Under water our pool robot should turn upright by itself, and its filter, which floats, must stay on its seat. One piece inside the lid is to do both, with at least 5 N of lift. Coordinates in mm: x from the middle, y rearward, z up. The lid's ceiling is at z 280 for y 107 and 48, z 276 at y −18 and z 267 at y −77; the room between its sides is 134, 122, 106 and 94 wide there, 15 to 20 below the ceiling, and wider further down. The latch keeps you behind y −100, the hinge ribs ahead of y 102 at the ceiling and of y 110 at z 275. The filter's handle comes up to z 233 between y −51 and −30. Two 8.4 mm bosses hang from the ceiling at x 0, y −12 and 65, and end at z 263; washers of 12 mm go under them. Chlorinated water to 3 m deep. 40,000 a year.

Lift comes from volume, so the block fills the lid: from y −86 to 106, up to 116 mm wide, with its top following the ceiling. That gives about 0.7 litre, or 7 N less the foam's own small weight. The rear face leans in to y 104 at the top, where the innermost hinge rib on each side dents the edge by about 0.3 mm, which the foam takes. The foam is closed-cell, so it doesn't soak up water, and it is expanded in a mould, which gives the curved top without cutting.

The underside is one sloping plane, from z 230.4 in front to 245.1 at the rear. At y −51 it passes z 233, so it just touches the front edge of the filter's handle when the lid is shut and keeps the filter from rising.

Two holes of 8.8 mm slip over the bosses. From below they widen to 14 mm as far as z 263, which leaves a shoulder level with the bosses' ends. The 12 mm washers bear on boss and shoulder together, so the screws tighten on the boss and can't crush the foam.

The model, in CadQuery:

```python
"""Lid float. Rights the robot under water, and keeps the filter, which floats, down on its seat."""

import math
import cadquery as cq


def tan(angle):
    return math.tan(math.radians(angle))


WALL = 3
SCREW_BOSS = 8.4
SPINE = [
    (190, 258, (30, 257), (58, 253), (70, 246), (76, 225)),
    (155, 281, (30, 280), (60, 276), (74, 268), (79, 240)),
    (110, 283, (30, 282), (60, 279), (71, 271), (79, 244)),
    (50, 284, (30, 283), (56, 280), (65, 268), (73, 240)),
    (-20, 281, (27, 280), (49, 276), (56, 261), (65, 230)),
    (-80, 271, (24, 270), (43, 267), (49, 250), (58, 216)),
    (-120, 258, (20, 258), (38, 255), (45, 235), (51, 202)),
    (-143, 249, (17, 249), (33, 246), (38, 224), (44, 190)),
    (-153, 230, (13, 230), (25, 228), (31, 208), (36, 182)),
    (-162, 215, (9, 214), (17, 211), (22, 197), (27, 174)),
    (-165, 186, (6, 186), (12, 184), (15, 177), (19, 165)),
]
LID_FLOAT, LID_FLOAT_HALF = ((-86, 230.4), (106, 245.1)), 58  # y and z at the ends of its underside, which touches the filter's handle
LID_FLOAT_SEAT, LID_FLOAT_SCREWS = 263, [(0, -12), (0, 65)]


def across(points):
    """A half outline, completed on the other side of u = 0."""
    return [*points, *[(-p[0], *p[1:]) for p in reversed(points) if p[0]]]


def fair(points, u):
    """The point at u (0 at the first control point, 1 at the second, ...) on a cubic B-spline."""
    p = [points[0] * 2 - points[1], *points, points[-1] * 2 - points[-2]]
    k = min(max(int(u), 0), len(points) - 2)
    t = u - k
    return (p[k] * (1 - t) ** 3 + p[k + 1] * (3 * t**3 - 6 * t * t + 4) + p[k + 2] * (3 * (t + t * t - t**3) + 1) + p[k + 3] * t**3) * (1 / 6)


def sculpted(net, inset=0.0, sections=24):
    """A smooth solid lofted over a control net, its face set in by inset; a straight line closes each section."""
    columns = list(zip(*[[cq.Vector(*p) for p in row] for row in net]))
    marks = [k / 20 for k in range(20 * len(net) - 19)]
    run = [0]
    for a, b in zip(marks, marks[1:]):
        run.append(run[-1] + sum((fair(c, b) - fair(c, a)).Length for c in columns))
    spots = [k / 2 for k in range(2 * len(columns) - 1)]
    rings = []
    for k in range(sections + 1):
        s = run[-1] * k / sections
        i = min(sum(r <= s for r in run), len(run) - 1)
        u = marks[i - 1] + (s - run[i - 1]) / (run[i] - run[i - 1]) / 20
        row, ahead = ([fair(c, u + step) for c in columns] for step in (0, 0.01))
        ring = []
        for v in spots:
            p = fair(row, v)
            ring.append((p, (fair(ahead, v) - p).cross(fair(row, v + 0.01) - p).normalized()))
        rings.append(ring)
    half = len(spots) // 2
    middle = rings[sections // 2]
    way = math.copysign(1, middle[half][1].dot(middle[0][0] + middle[-1][0] - middle[half][0] * 2))
    wires = []
    for k, ring in enumerate(rings):
        points = [p + normal * (way * inset) for p, normal in ring]
        if k in (0, sections):
            first = ring[0][0]
            end = (ring[-1][0] - first).cross(ring[half][0] - first).normalized()
            points = [p - end * end.dot(p - first) for p in points]
        wires.append(cq.Wire.assembleEdges([cq.Edge.makeSpline(points, parameters=spots), cq.Edge.makeLine(points[-1], points[0])]))
    return cq.Solid.makeLoft(wires)


def lid_net(rows):
    return [[(x, y, z) for x, z in across([*reversed(points), (0, top)])] for y, top, *points in rows]


(front, low), (rear, high) = LID_FLOAT

outline = cq.Sketch().rect(2 * LID_FLOAT_HALF, rear - front).vertices().fillet(14)
block = (
    cq.Workplane("XY", origin=(0, (front + rear) / 2, low - 3))
    .placeSketch(outline)
    .extrude(290 - (low - 3), taper=2)
    .intersect(cq.Workplane(obj=sculpted(lid_net(SPINE), WALL + 0.3)))
)

under_lid_float = (
    cq.Workplane(cq.Plane(origin=(0, front, low), xDir=(1, 0, 0), normal=(0, low - high, rear - front)))
    .center(0, 100)
    .rect(400, 600)
    .extrude(-100)
)
block = block.cut(under_lid_float)

screw_r, head_r = (SCREW_BOSS + 0.4) / 2, 14 / 2
screw_hole = (
    cq.Workplane("XZ")
    .polyline([
        (0, low),
        (head_r + (LID_FLOAT_SEAT - low) * tan(1), low),
        (head_r, LID_FLOAT_SEAT),
        (screw_r, LID_FLOAT_SEAT),
        (screw_r + (290 - LID_FLOAT_SEAT) * tan(1), 290),
        (0, 290),
    ])
    .close()
    .revolve(360, (0, 0, 0), (0, 1, 0))
)
for x, y in LID_FLOAT_SCREWS:
    block = block.cut(screw_hole.translate((x, y, 0)))

result = block
```
